- The mouth through which a 50 L spray tank is filled and rinsed by hand.
- Datum: the outside of the tank's wall at the mouth; z outward along the mouth's axis.
- Tank: HDPE, 3 mm thick, with a round opening of 152.2 mm and a flat seat round it. The joint must stay tight for the tank's life.
- Cap: internal thread 170 x 3 mm from z = 40 to 48. Screwed down, its skirt ends at z = 21 and the underside of its top lies at z = 53. It presses a foam ring, 149 to 168.5 mm across and 3 mm thick, onto the neck's end, and squeezes it to 2 mm.
- A basket strainer hangs in the neck: body 145.5 mm, rim 152.4 mm across and 1.5 mm thick. It must not hold the cap's seal off.
- A rubber ring with a 166.4 mm bore grips the neck from z = 9 to 19.
- Pesticide, fertiliser and sun.
- 400 a year.

A joint to polyethylene that has to last against pesticide is best welded, because little sticks to it. The neck is therefore HDPE too, and is spin welded. A spigot 152 mm across and 3 mm long centres it in the opening, and a shoulder 9 mm wide gives the weld its land.

It is turned from thick pipe in two chuckings. At 400 a year that avoids a mould with an unscrewing core or a split thread.

The bore is 146 mm, which passes the basket and leaves a wall of 12 mm, thread included. The neck stands 51 mm high, so the rubber ring fits below the cap.

The strainer's rim drops into a recess 153 mm across and 1.5 mm deep and lies flush. The foam then seals on the neck itself, on a flat 6.5 mm wide outside the recess. The outer edge is bevelled above the thread, to lead the cap on.

The model, in CadQuery:

```python
"""Filler neck. A threaded ring, spin welded into the tank's mouth"""

import cadquery as cq

TANK_WALL = 3
NECK_D = 170
NECK_BORE = 146
NECK_H = 51
NECK_THREAD = (40, 48)

STRAINER_T = 1.5
STRAINER_SEAT = (NECK_BORE + 7, NECK_H - STRAINER_T, NECK_H)  # the strainer lies flush, so that the gasket seals on the neck itself
NECK_TOP = [(NECK_D / 2 - 2, NECK_H), (NECK_D / 2, NECK_THREAD[1]), (NECK_D / 2, 0)]
NECK_SPIGOT = [(NECK_BORE / 2 + 2.4, -TANK_WALL), (NECK_BORE / 2 + 3, 0.6 - TANK_WALL), (NECK_BORE / 2 + 3, 0)]

part = (
    cq.Workplane("XZ")
    .polyline([(NECK_BORE / 2, NECK_H), *NECK_TOP, *NECK_SPIGOT[::-1], (NECK_BORE / 2, -TANK_WALL)])
    .close()
    .revolve(360, (0, 0), (0, 1))
)

seat_d, seat_bottom, seat_top = STRAINER_SEAT
seat = cq.Workplane("XY").workplane(offset=seat_bottom).circle(seat_d / 2).extrude(seat_top - seat_bottom)

result = part.cut(seat)
```
